One face of a rotor blade's rear needs a cover. A strong aluminium spar forms the blade's nose; your part completes the NACA 0012 profile of 190 mm chord to the trailing edge, where it meets the cover of the other face.

From the blade's root end and its leading edge:
- The spar is 2,185 long and 72 deep. From 34 back it has a rebate, which will be cut to suit your part's thickness.
- Two 16 mm bolts pass at 30 and 90 from the root, 47.5 back.
- An M8 screw enters the profile at 20 from the root, 87.5 back.
- Rigid foam fills the space behind the spar, to 176 back.

The root circles at 365 from the mast at 700 rpm. Air loads reach 20 kPa. The spar stretches under its pull and with heat, and the cover must follow. Rain and sun. 72 a year.

A cover that must stretch with an aluminium spar is best made of aluminium too. I take 5052-H32 sheet of 0.5 mm, cut by laser, rolled and painted. The foam behind it bears the air load, so the sheet can be this thin.

In section it has two arcs, joined by a flat of 1 mm: one over the spar, one from there to the trailing edge. Plain arcs can be rolled without a form tool.

The front 38 mm lie in the spar's rebate as a bonding lap. The sheet weighs under half a kilogram, and with its share of foam it pulls outward with about 4 kN. Over 38 x 2,185 mm that is 0.05 MPa in the glue. The blade bolts also pass through the lap, in holes of 16.4.

Behind the spar the sheet starts 37 from the root and is cut back at a slant of 60°, which leaves the M8 screw free.

The part in CadQuery (millimetres):

```python
"""Mirrored blade fairing. x = 0 is the blade's root end; y = 0 lies 47.5 behind the leading edge, and y points toward that edge."""

import math
import cadquery as cq


def tan(angle):
    return math.tan(math.radians(angle))


RADIUS = 2830
CHORD = 190
GRIP_TONGUE = 36
BUSH_FLANGE = 2
LAG_LINK_GAP = GRIP_TONGUE + 2 * BUSH_FLANGE
BLADE_X, BLADE_BOLTS, BLADE_BOLT = 365, (395, 455), 16
BLADE_THICKNESS, TRAILING_EDGE, SPAR_BACK = 0.12, 2, 72
FAIRING_T = 0.5
FAIRING_LAP = 34
FAIRING_FLAT = 1
FAIRING_FROM = 37
FAIRING_MITRE = 60
GLUE = 0.15
TIP = 280


def half_thickness(back):
    """Of the aerofoil, at a distance behind its leading edge."""
    s = back / CHORD
    return 5 * BLADE_THICKNESS * CHORD * (0.2969 * math.sqrt(s) - 0.126 * s - 0.3516 * s**2 + 0.2843 * s**3 - 0.1036 * s**4) + s**4 * TRAILING_EDGE / 2


def on_aerofoil(back):
    return cq.Vector(CHORD / 4 - back, half_thickness(back), 0)


def fairing_arcs(inset=0.0):
    """Three points of each arc of a skin, inset from the outside: over the spar, and from there to the trailing edge."""
    lap = cq.Edge.makeThreePointArc(*[on_aerofoil(back) for back in (FAIRING_LAP, (FAIRING_LAP + SPAR_BACK) / 2, SPAR_BACK)])
    end, tangent = lap.positionAt(1), lap.tangentAt(1)
    rear = cq.Edge.makeTangentArc(end + tangent * FAIRING_FLAT, tangent, cq.Vector(CHORD / 4 - CHORD, FAIRING_T + GLUE / 2, 0))
    arcs = []
    for arc in (lap, rear):
        points = [arc.positionAt(d) for d in (0, 0.5, 1)]
        arcs.append([(p + (arc.arcCenter() - p).normalized() * inset).toTuple()[:2] for p in points])
    return arcs


def fairing_section():
    (lap, rear), (inner_lap, inner_rear) = fairing_arcs(), fairing_arcs(FAIRING_T)
    return (
        cq.Workplane("YZ")
        .moveTo(*lap[0])
        .threePointArc(lap[1], lap[2])
        .lineTo(*rear[0])
        .threePointArc(rear[1], rear[2])
        .lineTo(*inner_rear[2])
        .threePointArc(inner_rear[1], inner_rear[0])
        .lineTo(*inner_lap[2])
        .threePointArc(inner_lap[1], inner_lap[0])
        .close()
    )


BLADE_LENGTH = RADIUS - TIP - BLADE_X
FAIRING_ROOT = [(0, CHORD / 4 - SPAR_BACK - FAIRING_FLAT / 2), (FAIRING_FROM, CHORD / 4 - SPAR_BACK - FAIRING_FLAT / 2), (FAIRING_FROM + CHORD * tan(FAIRING_MITRE), CHORD / 4 - SPAR_BACK - CHORD)]
FAIRING_HOLE = BLADE_BOLT + 0.4


def make_blade_fairing():
    """A skin of the aerofoil's rear. It grows as the spar does; epoxy holds its pull of 4 kN on a lap of 38, and the blade bolts pass through its root."""
    root = (
        cq.Workplane("XY")
        .polyline(FAIRING_ROOT + [(0, FAIRING_ROOT[-1][1])])
        .close()
        .extrude(LAG_LINK_GAP, both=True)
    )
    holes = (
        cq.Workplane("XY")
        .pushPoints([(x - BLADE_X, 0) for x in BLADE_BOLTS])
        .circle(FAIRING_HOLE / 2)
        .extrude(LAG_LINK_GAP)
    )
    return fairing_section().extrude(BLADE_LENGTH).cut(root).cut(holes)


result = make_blade_fairing().mirror("XY")
```
